The elbow housing joins an 8 kg robot's lower arm to its forearm. Datum: elbow axis along y; forearm axis along x, at z = 170 mm.

- Reducer: seat y = −100 facing −y, pilot 160, flange 190, 16 M8 on 175.
- Elbow motor: seat y = −52 facing +y, spigot 110, four M8 on 145.
- Forearm's bearing carrier: seat x = 150, pilot 122, six M6 on 143 from 15°, 6 mm dowel 71 below the axis.
- Roll motor, 60 square, 116 long, shaft rearward: axis y = 58.6, plate seat x = −138, two M5 38 above and below.
- Shaft bearing, 47 outside, on the forearm axis at x = −138.
- Rear cover: x = −128.
- Harness, 24 thick, along y at x = 79, z = 94.
- Two 30 × 30 buffers, 140 from the elbow axis at y = −138, meet the arm's block (34 wide, at −84°) at −162° and +82° (forearm down) with 15 kN.

The arm's hub, radius 101, starts at y = −123. Peak torque 1,029 N m; 400 yearly.

Everything here hangs on the shoulder, so it should be light, and the two crossed axes, each with its motor, make a hollow shape that only a cored casting gives in one piece. I choose A356, sand cast; 400 a year pays for patterns and cores.

A ring 244 mm across surrounds the reducer and ends 3 mm short of the arm's hub. The motor's 110 bore runs through into the reducer's room, so it can be finished from the same side as the reducer's seat.

The forearm side is a tube 160 across with 6 mm walls. It thickens at the front, which leaves 19 mm of metal round the six M6. A hump on its side holds the roll motor, and a 10 mm bulkhead at the rear carries the motor's plate and the shaft bearing.

The buffers sit on two 48 mm wide lugs that widen toward their roots. One has a rib beneath it, and a gusset ties the other to the ring. The harness gets a 30 mm hole, which leaves room for a liner.

CAD program (build123d, mm):

```python
"""Elbow housing."""

import math
from typing import NamedTuple
from build123d import *

CUT, KEEP = Mode.SUBTRACT, Mode.INTERSECT
WAYS = {"+X": (1, 0, 0), "-X": (-1, 0, 0), "+Y": (0, 1, 0), "-Y": (0, -1, 0), "+Z": (0, 0, 1), "-Z": (0, 0, -1)}
PITCH = {3: 0.5, 4: 0.7, 5: 0.8, 6: 1, 8: 1.25, 10: 1.5, 12: 1.75, 14: 2, 16: 2}
TAP_DRILL = {3: 2.5, 4: 3.3, 5: 4.2, 6: 5, 8: 6.8, 10: 8.5, 12: 10.2, 14: 12, 16: 14}
SNUG = 0.02
EDGE = 0.5
SLIDE = 0.02
SEAL_LEAD = (1.2, 30)
DRILL_POINT = 140


def face(way, x=0, y=0, z=0):
    """The plane through a point that looks along an axis."""
    return Plane((x, y, z), x_dir=WAYS["+Y" if "X" in way else "+X"], z_dir=WAYS[way])


def polar(r, angle):
    return r * math.cos(math.radians(angle)), r * math.sin(math.radians(angle))


def circle_of(count, d, start=0):
    return [polar(d / 2, start + 360 * k / count) for k in range(count)]


def oblong(x0, x1, y0, y1, r=0):
    return [(x0, y0, r), (x1, y0, r), (x1, y1, r), (x0, y1, r)]


def mirrored(half):
    """An outline that is symmetric about its first axis, from its upper half."""
    return [*half, *((p[0], -p[1], *p[2:]) for p in half[::-1] if p[1])]


def lead_length(width, angle):
    return width / math.tan(math.radians(angle))


class Holes(NamedTuple):
    """Like holes in one face. kind: plain, tapped or reamed; sunk: the counterbore's diameter and depth."""
    face: Plane
    spots: list
    d: float
    depth: float
    kind: str = "plain"
    through: bool = True
    sunk: tuple = (0, 0)

    @property
    def drill(self):
        return {"plain": self.d, "tapped": TAP_DRILL.get(self.d), "reamed": round(self.d - 0.2, 1)}[self.kind]

    @property
    def drill_depth(self):
        return self.depth + (0 if self.through else {"plain": 0, "tapped": 2 * PITCH.get(self.d, 0), "reamed": 1}[self.kind])


class Seat(NamedTuple):
    """A stepped bore in a face: (diameter, depth) of each step. sealed: the step that an O-ring slides into."""
    face: Plane
    steps: list
    through: bool = True
    sealed: int = -1


def tapped(plane, spots, m, depth, through=False):
    return Holes(plane, spots, m, depth, "tapped", through)


def reamed(plane, spots, d, depth, through=False):
    return Holes(plane, spots, d, depth, "reamed", through)


def zero_mark(plane, spot=(0, 0), depth=6, through=False):
    """A hole for the gauge pin. At the zero of an axis (axis 3: at -20 degrees) the pin goes through the one in one link into the one in the other."""
    return reamed(plane, [spot], 4, depth, through)


def radial(angle, z=0, x=0):
    """The plane of the far side about the elbow axis, with its x turned up from the housing's x by an angle."""
    along, up = polar(1, angle)
    return Plane((x, 0, z), x_dir=(along, 0, up), z_dir=WAYS["-Y"])


class Servo(NamedTuple):
    frame: float
    length: float
    flange: float
    spigot: float
    bolts: list
    screw: int
    shaft: float
    reach: float
    key: float
    end_screw: int


class Cycloid(NamedTuple):
    """A cycloidal reducer, from the seat of its case toward its output."""
    flange_d: float
    flange_t: float
    pilot_d: float
    pilot_t: float
    body_d: float
    carrier_d: float
    back: float
    reach: float
    case_bolts: list
    carrier_bolts: list
    screw: int
    dowel: list
    bore: float
    ring: int  # the bore of the O-ring on the carrier's face, inside its screws


ARM_L = 565
ELBOW_RISE = 170
STOPS_3 = (-162, 82)
SERVO_1500 = Servo(130, 178, 12, 110, circle_of(4, 145, 45), 8, 22, 55, 6, 6)
RV_2 = Cycloid(222, 14, 190, 13, 160, 140, 18, 58, circle_of(16, 206, 11.25), circle_of(12, 108, 15), 10, [(38, 0)], 42, 50)
RV_3 = Cycloid(190, 12, 160, 11, 145, 124, 20, 47, circle_of(16, 175, 11.25), circle_of(12, 96, 15), 10, [(34, 0)], 42, 50)
SMALL_DOWEL_D = 6
BEARINGS = {"6812": (60, 78, 10), "7912": (60, 85, 13), "6807": (35, 47, 7), "6902": (15, 28, 7), "6802": (15, 24, 5), "684": (4, 9, 4)}
B_6812, B_7912, B_6807, B_6902, B_6802, B_684 = BEARINGS.values()
SEAT_6812, SEAT_6807, SEAT_6902, SEAT_6802, SEAT_684 = (d + SLIDE for _, d, _ in (B_6812, B_6807, B_6902, B_6802, B_684))
CORD = 2
GROOVE_H = 1.55
MOTOR_RING = 112
MOTOR_RING_STEP = MOTOR_RING + 2 * CORD + 1, GROOVE_H  # an O-ring lies in it, under a plain flange
RIB_T = 7
LEDGE_W = 134
DISC_FAR = -62
CASE_2_Y = -40
HUBS = {"shoulder": (0, 100, DISC_FAR - 2, -134, CASE_2_Y - RV_2.reach, -116, RV_2), "elbow": (ARM_L, 101, -123, -177, -100 - RV_3.reach, -161, RV_3)}  # height, radius, near face, far face, carrier, screw seat
MARK_3_R, MARK_3_ANGLE = 132, -104
DOG_R = (120, 160)
DOG_W = 34
DOG_Y = -123
DOG_ANGLE = MARK_3_ANGLE + 20
RING_R, RING_FAR, RING_NEAR, MOTOR_3_Y, GREASE_ROOM_3, CASE_3_Y = 122, -120, -54, -52, -74, HUBS["elbow"][4] + RV_3.reach
TUBE_R, TUBE_WALL, TUBE_BACK, TUBE_FRONT, BULKHEAD_T = 80, 6, -128, 150, 10
HUMP_FRONT, HUMP_FLANK, HUMP_BLEND = -12, 0.23, 6
TUBE_PAD_X, TUBE_PAD_Y = (-40, -12), (-14, 52)
HUMP_ROWS = [(0, 103, 88, 53, 0), (19, 102.3, 87.4, 52, 0), (65, 87, 74, 39, 8), (81, 68, 58, 32, 10)]  # height on the rear cover, crown, the corner out and across, and drop
DOME_NOTCHES = [(83, 47, 50), (83, -47, -50), *((*polar(73, a), a) for a in (100, -100, 180))]
DOME_BOLTS = [p[:2] for p in DOME_NOTCHES]
GREASE_ROOM_3_R = 76
GREASE_OUT, GREASE_IN = (-75, -10), (-73, 24)  # a grease gun's coupler, 15 across, passes the flange of motor 3
PASSAGE_X = 79
PASSAGE_Z = 94
PASSAGE_D = 30
VENT_POCKET = 5
ELBOW_BUFFER_D, ELBOW_BUFFER_H, LUG_W, LUG_TOP, LUG_HEAD, GUSSET_Y = 30, 30, 48, 16, 14, -96
LUG_R, LUG_SEAT, LUG_Y = sum(DOG_R) / 2, DOG_W / 2 + ELBOW_BUFFER_H, DOG_Y - ELBOW_BUFFER_D / 2 - LUG_TOP
LUG_SECTION = mirrored([(80, LUG_W / 2), (18, LUG_W / 2), (-LUG_TOP, 11, 12)])
LUGS = [(radial(DOG_ANGLE + stop), side, length, root) for stop, side, length, root in zip(STOPS_3, (-1, 1), (100, 66), (-66, RING_FAR + 3))]
LUG_SEATS = [Plane(plane.from_local_coords((LUG_R, side * LUG_SEAT, ELBOW_BUFFER_D / 2 - DOG_Y)), x_dir=WAYS["+Y"], z_dir=plane.y_dir * -side) for plane, side, *_ in LUGS]
GUSSET = [(95, 10), (120, 10), (LUG_R + LUG_W / 2 + 1, LUG_SEAT - 4, 6), (LUG_R + LUG_W / 2 + 1, 118, 4), (95, 134)]  # ties the second lug to the ring and the pedestal
MOTOR_4_SLOT = oblong(18, 41, -58, -22, 5)  # motor 4 comes out with its plugs on
MOTOR_4_X, MOTOR_4_Y, MOTOR_WINDOW = -138, 58.6, 64
PLATE_BOLTS = [(0, 38), (0, -38)]
TENSION = 1.5
MOTOR_BOSS = mirrored([(-31, 0), (-31, 16, 10), (-8, 45, 10), (70, 45, 6), (70, 20)])
FUNNEL_D, FUNNEL_L = (41, 58), 12  # leads the rear bearing of the input shaft into its bore, in which it floats
NOSE_PILOT_D = 122
NOSE_BOLTS = circle_of(6, 143, 15)  # the screws pass between the grease ways in the forearm's bearing carrier and the dowel
NOSE_DOWEL = (0, -71)
TUBE_AXIS = face("+X", z=ELBOW_RISE)
TUBE_REAR = face("-X", z=ELBOW_RISE)
ELBOW_SEATS = {
    "case 3": Seat(face("-Y", y=RING_FAR), [(RV_3.flange_d + 3, CASE_3_Y - RING_FAR), (RV_3.pilot_d, CASE_3_Y - RING_FAR + RV_3.pilot_t + 2)], False, 1),
    "motor 3": Seat(face("+Y", y=MOTOR_3_Y), [MOTOR_RING_STEP, (SERVO_1500.spigot, MOTOR_3_Y - GREASE_ROOM_3)]),
    "nose": Seat(TUBE_AXIS.offset(TUBE_FRONT), [(NOSE_PILOT_D, 18)]),
    "input shaft": Seat(TUBE_REAR.offset(-MOTOR_4_X), [(SEAT_6807, TUBE_BACK + BULKHEAD_T - MOTOR_4_X)]),
}
PASSAGE = Seat(face("-Y", PASSAGE_X, RING_FAR, PASSAGE_Z), [(PASSAGE_D, MOTOR_3_Y - RING_FAR)], False)
ELBOW_HOLES = {
    "case 3": tapped(face("-Y", y=CASE_3_Y), RV_3.case_bolts, 8, 20),
    "motor 3": tapped(face("+Y", y=MOTOR_3_Y), SERVO_1500.bolts, 8, 15),
    "grease": tapped(face("+Y", y=RING_NEAR), [GREASE_OUT, GREASE_IN], 8, 11),
    "grease way": Holes(face("+Y", y=RING_NEAR), [GREASE_OUT, GREASE_IN], 4, 36),
    "label": Holes(face("+Y", y=RING_NEAR), [(3, 72)], 4, 5, through=False),
    "fixture": Holes(LUGS[1][0].offset(-RING_FAR - 1), [(111, 76)], 6.6, GUSSET_Y - RING_FAR),
    "mark": zero_mark(face("+Y", y=-90), polar(MARK_3_R, -MARK_3_ANGLE), -90 - RING_FAR, True),
    **{f"buffer {k + 1}": tapped(seat, [(0, 0)], 8, 14) for k, seat in enumerate(LUG_SEATS)},
    "nose": tapped(TUBE_AXIS.offset(TUBE_FRONT), NOSE_BOLTS, 6, 17),
    "dowel": reamed(TUBE_AXIS.offset(TUBE_FRONT), [NOSE_DOWEL], SMALL_DOWEL_D - SNUG, 7),
    "dome": tapped(TUBE_REAR.offset(-TUBE_BACK), DOME_BOLTS, 4, 11),
    "plate": tapped(face("-X", MOTOR_4_X, MOTOR_4_Y, ELBOW_RISE), PLATE_BOLTS, 5, 12),
    "vents": Holes(TUBE_REAR.offset(-TUBE_BACK - VENT_POCKET), [(-44, 14), (-30, -40)], 6.6, BULKHEAD_T - VENT_POCKET),
}


def outline(points, plane=Plane.XY):
    """A sketch of a polygon; a point's third number rounds that corner."""
    with BuildSketch(plane) as sketch:
        Polygon(*[p[:2] for p in points], align=None)
        for r in sorted({p[2] for p in points if len(p) > 2 and p[2]}):
            fillet([v for v in sketch.vertices() if any(p[2:] == (r,) and math.dist(p[:2], (v.X, v.Y)) < 1e-6 for p in points)], r)
    return sketch.sketch


def discs(d, spots=((0, 0),), plane=Plane.XY):
    with BuildSketch(plane) as sketch:
        with Locations(*spots):
            Circle(d / 2)
    return sketch.sketch


def prism(points, a, b, plane=Plane.XY, mode=Mode.ADD):
    """Extrudes an outline from a to b along the plane's normal."""
    extrude(outline(points, plane.offset(a)), b - a, dir=plane.z_dir, mode=mode)


def across(points, y0, y1, mode=Mode.ADD):
    """Extrudes an outline in x and z from y0 to y1."""
    prism(points, -y0, -y1, Plane.XZ, mode)


def rod(d, a, b, plane=Plane.XY, spots=((0, 0),), mode=Mode.ADD):
    extrude(discs(d, spots, plane.offset(a)), b - a, dir=plane.z_dir, mode=mode)


def turned(points, plane=Plane.XY, mode=Mode.ADD):
    """Revolves an outline of (r, z) about the plane's normal."""
    revolve(outline(points, Plane(plane.origin, x_dir=plane.x_dir, z_dir=-plane.y_dir)), Axis(plane.origin, plane.z_dir), mode=mode)


def bored(*seats, stock=0):
    """Cuts stepped seats, each step with a lead-in. With stock: as they are cast."""
    for seat in seats:
        points, top, edge = [(0, stock)], 0, 0 if stock else EDGE
        for k, (d, depth) in enumerate(seat.steps):
            r, open_end = d / 2 - stock, seat.through and k + 1 == len(seat.steps)
            width, angle = SEAL_LEAD if edge and k == seat.sealed else (edge, 45)
            points += [(r + width, top + stock)] + [(r, top - lead_length(width, angle))] * (edge > 0) + [(r, -depth - stock if open_end else stock - depth)]
            top = -depth
        turned([*points, (0, points[-1][1])], seat.face, CUT)


def drilled(*patterns):
    """Cuts patterns of holes; a blind one ends in the drill's point."""
    for h in patterns:
        top = [(h.sunk[0] / 2, 0), (h.sunk[0] / 2, -h.sunk[1]), (h.d / 2, -h.sunk[1])] if h.sunk[0] else [(h.d / 2, 0)]
        point = h.drill / 2 / math.tan(math.radians(DRILL_POINT / 2))
        end = [(0, -h.depth)] if h.through else [(h.drill / 2, -h.depth), (h.drill / 2, -h.drill_depth)] * (h.kind != "plain") + [(0, -h.drill_depth - point)]
        with BuildPart() as hole:
            turned([(0, 0), *top, (h.d / 2, -h.depth), *end])
        with Locations(*[h.face.location * Pos(*p) for p in h.spots]):
            add(hole.part, mode=CUT)


def hump(plane, row=HUMP_ROWS[0], inset=0):
    """A sketch of the bulge on the elbow tube that holds motor 4."""
    crown, y, z = (v - inset for v in row[1:4])
    with BuildSketch(plane) as sketch:
        with BuildLine():
            ThreePointArc((y, z), (crown, 0), (y, -z))
            Polyline((y, -z), (20, -z - HUMP_FLANK * (y - 20)), (20, z + HUMP_FLANK * (y - 20)), (y, z))
        make_face()
        fillet(sketch.vertices().group_by(Axis.X)[-1], 6 - inset / 2)
    return sketch.sketch


def elbow_body(stock=0):
    inner = TUBE_R - TUBE_WALL
    with BuildPart() as elbow:
        # the ring round reducer 3, with its corner boss and zero-mark lug
        turned([(0, RING_NEAR), (100, RING_NEAR), (103, MOTOR_3_Y - 6), (RING_R, MOTOR_3_Y - 9, 5), (RING_R, RING_FAR, 3), (0, RING_FAR)], face("+Y"))
        across(oblong(-LEDGE_W / 2 + 2, LEDGE_W / 2 - 2, -LEDGE_W / 2 + 2, LEDGE_W / 2 - 2, 15), RING_NEAR - 1, MOTOR_3_Y + stock)
        across([(-60, -60), (-119, -22), (-106, -82, 6), (-80, -90), (-72, -84)], RING_FAR + 1, MOTOR_3_Y - 11)
        across([(-12, -110), (-16, -138, 4), (-46, -138, 4), (-54, -100)], RING_FAR + 1, -90)
        fillet([e for e in elbow.edges(Select.NEW) if e.center().Y > RING_FAR + 5], 3)
        # the pedestal, and the tube with its hump
        with BuildPart():
            across([(-104, 40), (-111, 81, 3), (-91, 100, 2), (-104, 110, 3), (-104, 230), (104, 230), (104, 40)], RING_FAR + 2, 0)
            prism([(RING_FAR + 2, 40), (RING_FAR + 2, 134, 10), (-56, ELBOW_RISE + 46), (-15, ELBOW_RISE - 52), (MOTOR_3_Y - 7, 104), (MOTOR_3_Y - 7, 40)], -120, 120, Plane.YZ, KEEP)
        with BuildPart() as tube:
            extrude(hump(TUBE_AXIS.offset(TUBE_BACK - stock)), HUMP_FRONT - TUBE_BACK + stock)
            fillet(tube.edges().group_by(Axis.X)[-1], 4)
            rod(2 * TUBE_R, TUBE_BACK - stock, TUBE_FRONT + stock, TUBE_AXIS)
            fillet([e for e in tube.edges(Select.NEW) if e.center().X > TUBE_BACK + 1], HUMP_BLEND)
        fillet([e for e in elbow.edges(Select.NEW) if e.center().Z > 130], 8)
        prism(GUSSET, -GUSSET_Y, -RING_FAR - 1, LUGS[1][0])
        for (plane, side, length, root), seat in zip(LUGS, LUG_SEATS):
            with BuildPart():
                prism(LUG_SECTION, -length, 0, seat)
                wedge = [(LUG_SEAT, -root), (LUG_SEAT, 1 - LUG_Y), (LUG_SEAT + LUG_HEAD, 1 - LUG_Y), (LUG_SEAT + length, -root)]
                prism(wedge, 0, 2 * side * LUG_R, Plane((0, 0, 0), x_dir=plane.y_dir * side, z_dir=plane.x_dir * side), KEEP)
        prism(MOTOR_BOSS, MOTOR_4_X - stock, TUBE_BACK + 1, TUBE_AXIS)
        prism(oblong(*TUBE_PAD_X, *TUBE_PAD_Y, 6), ELBOW_RISE + 40, ELBOW_RISE + TUBE_R + 1)
        across([(100, ELBOW_RISE + 70), (138, ELBOW_RISE + 70), (139, ELBOW_RISE + 117, 3), (124, ELBOW_RISE + 111, 3), (100, ELBOW_RISE + 92)], -14, -2)
        fillet(elbow.edges(Select.NEW), 3)
        with BuildPart(mode=CUT):
            back = TUBE_BACK + BULKHEAD_T
            turned([(0, back), (inner, back, 4), (inner, TUBE_FRONT - 42, 8), (NOSE_PILOT_D / 2 + 3, TUBE_FRONT - 26, 4), (NOSE_PILOT_D / 2 + 3, TUBE_FRONT - 18), (0, TUBE_FRONT - 18)], TUBE_AXIS)
            extrude(hump(TUBE_AXIS.offset(back), inset=TUBE_WALL), HUMP_FRONT - TUBE_WALL - back)
            prism(oblong(TUBE_PAD_X[0] + TUBE_WALL, TUBE_PAD_X[1] - TUBE_WALL - 1, 0, TUBE_PAD_Y[1] - TUBE_WALL, 3), ELBOW_RISE + 40, ELBOW_RISE + TUBE_R + 1 - TUBE_WALL)  # keeps the wall even under the pad
            prism([(RING_FAR + 10, 108, 4), (-68, 108, 8), (-44, 120), (-40, ELBOW_RISE - 27), (-64, ELBOW_RISE + 20), (RING_FAR + 10, 131)], -86, 62, Plane.YZ)
            prism(mirrored([(MOTOR_4_Y + MOTOR_WINDOW / 2 + TENSION, MOTOR_WINDOW / 2, 10), (MOTOR_4_Y - MOTOR_WINDOW / 2, MOTOR_WINDOW / 2, 5)]), MOTOR_4_X - 10, back + 1, TUBE_AXIS)
            turned([(0, back - FUNNEL_L), (FUNNEL_D[0] / 2, back - FUNNEL_L), (FUNNEL_D[1] / 2, back + 1), (0, back + 1)], TUBE_AXIS)
            prism(oblong(LUG_R - LUG_W / 2, LUG_R - LUG_W / 2 + RIB_T, 0, -LUG_SEAT - 60), -GUSSET_Y - 8, -RING_FAR, LUGS[0][0], CUT)  # the rib under the first lug
            prism(MOTOR_4_SLOT, MOTOR_4_X - 10, back + 1, TUBE_AXIS)
            rod(15, back - 1, back + 8, TUBE_AXIS, DOME_BOLTS, CUT)
        rod(18, 0, 9, ELBOW_HOLES["vents"].face, ELBOW_HOLES["vents"].spots, CUT)
        bored(*ELBOW_SEATS.values(), stock=stock)
        turned([(0, -GREASE_ROOM_3), (GREASE_ROOM_3_R, -GREASE_ROOM_3, 3), (GREASE_ROOM_3_R, -CASE_3_Y), (0, -CASE_3_Y)], face("-Y"), CUT)
    return elbow.part


with BuildPart() as elbow:
    add(elbow_body())
    bored(PASSAGE)
    drilled(*ELBOW_HOLES.values())

result = elbow.part
```
